Each of the robot's two rockers needs a cross-member that ties its drive unit to its castors and pivots. Heights are from the floor, widths from the rocker's centreline; the neighbours are structural steel plates.

- Bridge: 20 mm plate, underside at 250, 494 wide, butting on your inboard face.
- Castor pads: tops at 140, from 195 to 359 out on each side.
- Cheeks with the pivots: inner faces at 359.3.
- Ribs: 15 mm plates, from 224 to 239 out on each side, butting on your inboard face between castor pad and bridge. They take the drive wheel's moment, as it pushes up 148 inboard of that face.
- A drive motor swings through below, its top at 155; keep 159 clear either side at your face.
- A fixed bracket hangs overhead from 288 outward, underside at 237. The rocker's tilt lifts you up to 5 mm there.

Worst load: 9.6 kN up in the middle and 4.4 kN up at each castor, 270 out, held down at the pivots, 370 out. We need 300 a year.

The beam has to bridge a swinging motor and still carry the wheel's push out to the cheeks. A flat profile does both, so I laser-cut it from 15 mm S355 and weld it to its neighbours.

The middle sees 4.8 kN x 0.37 m + 4.4 kN x 0.1 m = 2.2 kN m. The arch's underside is at 190 and the top at 278, which leaves 88 mm of depth and 114 MPa, without counting the bridge. S355 yields at 355. This is bending in the beam's own plane only: the ribs take the wheel's moment about the beam, 9.6 kN x 0.148 m = 1.4 kN m, down to the castor pads.

The top stands 8 mm above the bridge, so that the bridge can have a seam on its upper side as well. The arch clears the motor, and its two upper corners have a 60 mm radius to keep stress from gathering there. From 247 out, the top falls to 228 at 286 and 186 at the cheek, which keeps it under the bracket when the rocker tilts. The feet stand flat on the castor pads.

The model, in CadQuery:

```python
"""Rocker beam. An arch from cheek to cheek, on the castor pads, that carries the bridge.

Drawn lying down: x is the width from the rocker's centreline, y the height from the floor, and z = 0 the inboard face.
"""

import cadquery as cq

BODY_W = 800
SKIN = 2
SHELL_PLAY = 1
HEAVY = 15
THICK = 20
SKIRT_T = 5
SKIRT_Y = BODY_W / 2 - SKIN - SHELL_PLAY
FLOOR_Y = SKIRT_Y - SKIRT_T
BUSH_WALL = 1.5
SHIM_T, END_PLAY = 1, 0.4  # DIN 988 rings, picked to take up what welding leaves
LUG_Y = FLOOR_Y - HEAVY
CHEEK_Y = LUG_Y - END_PLAY / 2 - SHIM_T - BUSH_WALL - HEAVY  # its inner face
BRIDGE_Z = 250
BRIDGE_TOP = BRIDGE_Z + THICK
BRIDGE_EDGE = [(-152, 60), (-62, 214), (4, 222), (16, 247), (148, 247)]  # the bridge's outline from the steering axis, mirrored
BEAM_TOP, BEAM_DIP = BRIDGE_TOP + 8, (286, 228)  # it stands over the bridge for a second fillet, and dips under the fixed bracket
BEAM_ARCH, BEAM_FOOT, BEAM_END, BEAM_R = (150, 190), 210, 186, 60  # the arch clears the drive motor's sweep
CASTOR_H = 125
PAD_TOP = CASTOR_H + HEAVY


def both_x(points):
    return [*points, *[(-x, y) for x, y in reversed(points)]]


beam = (
    cq.Workplane("XY")
    .polyline(both_x([(BRIDGE_EDGE[-1][1], BEAM_TOP), BEAM_DIP, (CHEEK_Y, BEAM_END), (CHEEK_Y, PAD_TOP), (BEAM_FOOT, PAD_TOP), BEAM_ARCH]))
    .close()
    .extrude(HEAVY)
    .edges("|Z")
    .filter(lambda e: abs(e.Center().x) < BEAM_FOOT - 1)
    .fillet(BEAM_R)
)

result = beam
```
